This panel closes the front of a sander's cabinet and carries its name plate.

Measure from the middle of its bottom edge, on the front face.
- It fits between two side walls whose joint faces stand at x = ±198, and between a plinth at z = 0 and a top whose rim begins at z = 416.5.
- Four M8 bolts run along x through the joints, 15 mm behind the front face, at z = 50 and 366.
- The name plate, 240 x 75 mm, is centred at z = 285. Its 3 mm rivets sit at x = ±110, 28 mm above and below that centre.
- A 150 N sideways push on the machine is shared with the rear panel: 75 N of racking along the top edge.
- Workshop use, with wood dust and knocks. 1,500 a year.

Closing a box against 75 N of racking is easy work for a flat sheet loaded in its own plane. I choose 1.5 mm DC01, laser cut, flanged and powder coated.

The face is 396 x 416 mm. Each upright edge folds back 28 mm, which stiffens the face against a knock and gives the side walls a flat joint. The bolt holes lie 15 mm back, clear of the bend, and are 9 mm for M8, so the panel can be shifted a little to sit flush.

Top and bottom edges stay plain: nothing is fastened there, and the upper one keeps 0.5 mm from the top's rim. Four 3.2 mm holes take the name plate's rivets. They are cut with the outline, so the plate needs no marking out.

The model, in OpenSCAD:

```openscad
// Front panel.

$fn = 96;

THIN = 1.5;
PLINTH_Z = 104;
SEAM_Z = 520;
PANEL_W = 396;
PANEL_H = SEAM_Z - PLINTH_Z;
SEAM_BOLT_IN = 15;
SEAM_BOLT_Z = [50, PANEL_H - 50];
NAME_Z = 285;
NAME_RIVETS = [220, 56];

rivets = true;

// The outline of a block, with its two front corners rounded.
module channel(width, depth, radius) {
    hull() {
        for (side = [-1, 1])
            translate([side * (width / 2 - radius), radius])
                circle(r = radius);
        translate([-width / 2, radius])
            square([width, depth - radius]);
    }
}

difference() {
    // The sheet and its side flanges, folded with an inside radius of THIN
    linear_extrude(height = PANEL_H)
        difference() {
            channel(PANEL_W, 28, 2 * THIN);
            translate([0, THIN])
                channel(PANEL_W - 2 * THIN, 28, THIN);
        }

    // Seam bolts, through both flanges
    for (z = SEAM_BOLT_Z)
        translate([0, SEAM_BOLT_IN, z])
            rotate([0, 90, 0])
                cylinder(d = 9, h = 2 * PANEL_W, center = true);

    if (rivets)
        for (x = [-1, 1], z = [-1, 1])
            translate([x * NAME_RIVETS[0] / 2, 0, NAME_Z + z * NAME_RIVETS[1] / 2])
                rotate([90, 0, 0])
                    cylinder(d = 3.2, h = 10, center = true);
}
```
